- Keeps splash and dust (IP54) out of a belt chamber on a robot's wrist, between a milled aluminium housing and its cover.
- Datum: the tilt axis, x = 0, with −x toward the elbow. Both rims are slots with end centres at x = 0 and x = −138.
- Housing rim: radius 41 to 49.3 mm. Cover rim: radius 39 to 49.1 mm.
- Ten M3 screws, (x, z): (−182, 0), (44, 0), and z = ±44 at x = −138, −92, −46 and 0.
- The cover is taken off for belt service and goes back on by hand.
- At most a trace of grease inside, coolant outside.
- Joint gap when tightened: 0.85 mm.
- 300 pieces a year.

A cover that comes off for service wants a loose flat gasket, not a glued joint. NBR stands grease and coolant. Sheet of 1 mm, closed to 0.85 mm, is squeezed by 15%. The piece is cut flat from the sheet.

Outside, it follows the slot at 48.7 mm radius, 0.4 mm inside the cover's edge, which hides the cut edge until the screws are tightened. Rubber keeps its volume, so the 48.7 − 41 = 7.7 mm that both rims press spreads by 7.7 × 0.15 / 0.85 / 2 = 0.7 mm to each side. About 0.3 mm then shows past the cover, which does no harm. Inside, it follows the cover's rim at 39 mm.

The ten holes are Ø3.4, which also hold the gasket in place on its screws during fitting. Outside each hole 48.7 − 44 − 1.7 = 3 mm of rubber stays unbroken. That band seals the joint's edge, but not the screw holes: splash that creeps under a head gets in behind it. Inside the holes the housing's rim supports only 1.3 mm, so I don't count on it. Each screw therefore needs a smear of non-setting sealant under its head whenever the cover goes on.

The model, in CadQuery:

```python
"""Plain gasket, laid flat: x is the brief's x, y lies along the brief's z, and the thickness is along z. It is symmetrical, so either face may be up."""

import cadquery as cq

CLEAR = {3: 3.4, 4: 4.5, 5: 5.5, 6: 6.6, 8: 9, 10: 11, 12: 13.5}
GASKET = 1


def paired(points):
    """The points and their mirror images across the first axis."""
    return [*points, *((u, -v) for u, v in reversed(points) if v)]


LOBE_X = -138
FAR_SCREWS = paired([(LOBE_X - 44, 0), (LOBE_X, 44), (-92, 44), (-46, 44), (0, 44), (44, 0)])
FAR_R, RIM = 49, 10


def far_outline(inset=0):
    height = 2 * (FAR_R - inset)
    return cq.Workplane("XY", origin=(LOBE_X / 2, 0, 0)).slot2D(-LOBE_X + height, height)


outer = far_outline(0.3).extrude(GASKET)
inner = far_outline(RIM).extrude(GASKET)
points = FAR_SCREWS
m = 3

result = (
    outer.cut(inner)
    .faces(">Z")
    .workplane(origin=(0, 0, 0))
    .pushPoints(points)
    .hole(CLEAR[m])
)
```
